Three AAA cells lie in a toy's belly. Parents open the bay with a screwdriver; a child must not, and the screw must not get lost.

All sizes are from the centre cell's axis, midway between its contacts.
- Opening in the 2 mm curved belly: 34 mm wide, 25.5 mm to the front and rear, with a rear bay 12.4 mm wide that reaches 35.2 mm. The belly's outside is 10.4 mm down at the middle.
- Cells: 10.5 mm at most, 11.2 mm apart. They must not drop from their contacts.
- The battery tray's rim is 4.4 mm down at the front edge.
- Screw: M2.5 x 6 with a 5 mm head, 30 mm to the rear. Its thread starts 4.2 mm down, inside a ledge whose lower face is 5.1 mm down. A 0.5 mm retaining washer goes on the screw.
- Outside flush with the belly. Yearly need: 100,000.

One screw is enough if the other end hooks in. Two tabs, 5.8 mm wide, reach 2.2 mm past the front edge and lie on the inside of the belly; the door tilts in and the rear is screwed down.

It is moulded in ABS like a piece of the belly, 2 mm thick and with the same curve. It leaves a gap of 0.2 mm all round. The tongue at the rear, 12 mm wide, brings the screw clear of the cells.

The screw's head sits in a recess, against a 1.4 mm floor at the inner end of a boss. The retaining washer grips the thread above that floor, so the loosened screw stays with the door, and the washer just fills the 0.5 mm below the ledge.

Two cross ribs, 12 mm each side of the middle, end 5.35 mm below the cells' axis. The largest cell has 0.1 mm of room there and cannot sink off its contacts. The mould draws downward off a core that follows the inside.

CAD program (CadQuery, mm):

```python
"""Battery door, drawn where it sits in the toy: Z is the height over the floor, so the cells' axis is at Z = 48.4 (CELL_Z); +Y is to the rear."""

import math
import cadquery as cq

TRUNK_WALL = 2
COLLAR_Y, COLLAR_Z, COLLAR_TILT, THROAT_D = -30, 84.3, 10, 42
TAIL_Y, TAIL_Z, TAIL_RISE, TAIL_D = 52, 73.5, 42, 22
TRUNK_ROWS = [
    (-7.2, 86.8, -54.3, 73, 23.6, 23, 2.2, 2.05),
    (-5, 86, -55, 62, 24.2, 23.5, 2.6, 2.1),
    (-2.5, 85.5, -49.5, 50.5, 24.3, 23.5, 3, 2.15),
    (0, 85.2, -37, 42, 24.3, 23, 3.1, 2.35),
    (4, 85, -19, 38.5, 24.3, 22.5, 3, 2.7),
    (11, 85, 3, 38, 24.3, 22.5, 2.95, 2.9),
    (21, 85, 22, 38, 24.3, 22.5, 2.9, 2.9),
    (31, 84.8, 38, 39.8, 24.2, 22, 2.75, 2.7),
    (38, 83.8, 51.5, 45.5, 22, 20, 2.4, 2.3),
    (42, 82.7, 58.5, 55.5, 17.3, 16, 2.2, 2.1),
]
CELL_D = 10.3
CELL_PITCH = 11.2
CELL_Z = 48.4
TRAY_RIM = (44, 47.4)
DOOR_X = 16.8
DOOR_Y = 25.3
DOOR_TONGUE = (6, 35)
DOOR_SCREW_Y = 30
DOOR_SEAT_Z = 41.4
DOOR_BOSS_Z = 42.8
DOOR_TAB_X, DOOR_TAB_W, DOOR_TAB_L, DOOR_TAB_TOP, DOOR_RIB_Y = 4.6, 6, 2.2, 43.75, 12


def eased(rows, count, calm=0):
    """Rows at even steps, on curves that pass through the given ones and never overshoot them; calm: passes of smoothing."""
    steps = [max(abs(v - u) for u, v in zip(a, b)) for a, b in zip(rows, rows[1:])]
    rates = [[(v - u) / h for u, v in zip(a, b)] for a, b, h in zip(rows, rows[1:], steps)]
    slopes = [rates[0], *([2 * p * q / (p + q) if p * q > 0 else 0 for p, q in zip(a, b)] for a, b in zip(rates, rates[1:])), rates[-1]]
    out = []
    for i in range(count):
        s, k = i * sum(steps) / (count - 1), 0
        while k < len(steps) - 1 and s > steps[k]:
            s, k = s - steps[k], k + 1
        t, h = s / steps[k], steps[k]
        out.append([(1 + 2 * t) * (1 - t) ** 2 * a + t * (1 - t) ** 2 * h * p + t * t * (3 - 2 * t) * b + t * t * (t - 1) * h * q for a, b, p, q in zip(rows[k], rows[k + 1], slopes[k], slopes[k + 1])])
    return calmed(out, calm)


def calmed(rows, passes):
    for _ in range(passes):
        rows = [rows[0], *([(a + b * 2 + c) / 4 for a, b, c in zip(*three)] for three in zip(rows, rows[1:], rows[2:])), rows[-1]]
    return rows


def half_oval(half, above, below, n_above, n_below, places, lean=0.0):
    """(across, up) on half an oval, at shares of its length from the top. n: 2 an ellipse, 3 full. lean: draft at top and bottom."""
    fine = []
    for k in range(401):
        s, c = math.sin(k * math.pi / 400), math.cos(k * math.pi / 400)
        high, n = (above, n_above) if c > 0 else (-below, n_below)
        r = (abs(s) ** n + abs(c) ** n) ** (-1 / n)
        fine.append((half * r * s, high * r * abs(c) * (1 - lean * r * s)))
    run = [0]
    for a, b in zip(fine, fine[1:]):
        run.append(run[-1] + math.dist(a, b))
    out = []
    for f in places:
        s = f * run[-1]
        i = min(sum(r <= s for r in run), 400) - 1
        out.append(tuple(a + (b - a) * (s - run[i]) / (run[i + 1] - run[i]) for a, b in zip(fine[i], fine[i + 1])))
    return out


def shares(count):
    return [k / count for k in range(count + 1)]


def normals(net):
    """Outward directions on a net of half sections, which is mirrored about x = 0."""
    out = []
    for i, line in enumerate(net):
        before, after = net[max(i - 1, 0)], net[min(i + 1, len(net) - 1)]
        across = [cq.Vector(1, 0, 0), *(b - a for a, b in zip(line, line[2:])), cq.Vector(-1, 0, 0)]
        out.append([w.cross(b - a).normalized() for w, a, b in zip(across, before, after)])
    way = math.copysign(1, out[len(net) // 2][len(net[0]) // 2].x)
    return [[n * way for n in row] for row in out]


def inward(net, wall):
    """The net one wall further in."""
    return [[p - n * wall for p, n in zip(*pair)] for pair in zip(net, normals(net))]


THROAT = cq.Plane(cq.Location((0, COLLAR_Y, COLLAR_Z), (COLLAR_TILT, 0, 0)))
RUMP = cq.Plane(cq.Location((0, TAIL_Y, TAIL_Z), (TAIL_RISE - 90, 0, 0)))


def trunk_net(wall=0.0):
    ends = []
    for plane, way, d in ((THROAT, 1, THROAT_D), (RUMP, -1, TAIL_D)):
        reach = plane.yDir * (way * d / 2)
        ends.append((*(plane.origin + reach).toTuple()[1:], *(plane.origin - reach).toTuple()[1:], d / 2, d / 2, 2, 2))
    net = []
    for y1, z1, y0, z0, half, below, n_above, n_below in eased([ends[0], *TRUNK_ROWS, ends[1]], 30, 2):
        up = cq.Vector(0, y1 - y0, z1 - z0)
        net.append([cq.Vector(x, y0, z0) + up.normalized() * (below + z) for x, z in half_oval(half, up.Length - below, below, n_above, n_below, shares(20), 0.02)])
    return inward(net, wall) if wall else net


def flipped(p):
    return cq.Vector(-p.x, p.y, p.z)


def curve(points):
    return cq.Edge.makeSpline(points, parameters=[float(k) for k in range(len(points))])


def post(at, d, length, draft):
    """A round of diameter d at its start, which narrows by the draft on its way down (or widens, if that is negative)."""
    lean = length * math.tan(math.radians(draft))
    at, down = cq.Vector(*at), cq.Vector(0, 0, -1)
    return cq.Solid.makeCone(d / 2, d / 2 - lean, length, at, down) if draft else cq.Solid.makeCylinder(d / 2, length, at, down)


def rib(at, w, h, length, draft):
    """A block w x h, which narrows by the draft on its way down (or widens, if that is negative)."""
    lean = 2 * length * math.tan(math.radians(draft))
    return (
        cq.Workplane(cq.Plane(at, (1, 0, 0), (0, 0, -1)))
        .rect(w, h)
        .workplane(offset=length)
        .rect(w - lean, h - lean)
        .loft(ruled=True)
    )


def door_prism(low=34):
    x, y, (tongue, end) = DOOR_X, DOOR_Y, DOOR_TONGUE
    half = [(0, -y), (x, 0.9 - y), (x, y - 0.6), (tongue, y), (tongue, end - 0.35), (0, end)]
    return (
        cq.Workplane("XY", origin=(0, 0, low))
        .polyline([*half, *[(-a, b) for a, b in half[-2:0:-1]]])
        .close()
        .extrude(TRAY_RIM[1] - low)
        .edges("|Z")
        .filter(lambda e: abs(e.Center().x) > 1)
        .fillet(1.5)
    )


def belly(wall=0.0):
    """The lower part of the skin, as one smooth solid across the seam."""
    lines = [[*map(flipped, line[11:-1]), *line[:10:-1]] for line in trunk_net(wall)[6:-4]]
    wires = [cq.Wire.assembleEdges([curve(line), cq.Edge.makeLine(line[-1], line[0])]) for line in lines]
    return cq.Workplane(obj=cq.Solid.makeLoft(wires))


# they lie on the inside of the belly
tabs = (
    cq.Workplane("XY", origin=(0, 1 - DOOR_Y - (DOOR_TAB_L + 1) / 2, DOOR_TAB_TOP - 2))
    .pushPoints([(DOOR_TAB_X, 0), (-DOOR_TAB_X, 0)])
    .box(DOOR_TAB_W - 0.2, DOOR_TAB_L + 1, 4)
    .intersect(belly(TRUNK_WALL + 0.15))
)

inside = belly(TRUNK_WALL).cut(post((0, DOOR_SCREW_Y, DOOR_BOSS_Z), 7.8, 5, -1))
for side in (1, -1):
    inside = inside.cut(rib((side * DOOR_TAB_X, 1.2 - DOOR_Y, DOOR_TAB_TOP), DOOR_TAB_W, 2.6, 5, -0.5))
for k in (-1, 1):  # they keep the cells up
    inside = inside.cut(rib((0, k * DOOR_RIB_Y, CELL_Z - CELL_D / 2 - 0.2), 2 * CELL_PITCH + 8, 1.1, 5, -0.5))

door = (
    belly()
    .intersect(door_prism())
    .cut(inside)
    .union(tabs)
    .cut(post((0, DOOR_SCREW_Y, DOOR_SEAT_Z), 5.4, 5, -1))
    .cut(post((0, DOOR_SCREW_Y, DOOR_BOSS_Z), 2.7, 3, 0))
)

result = door
```
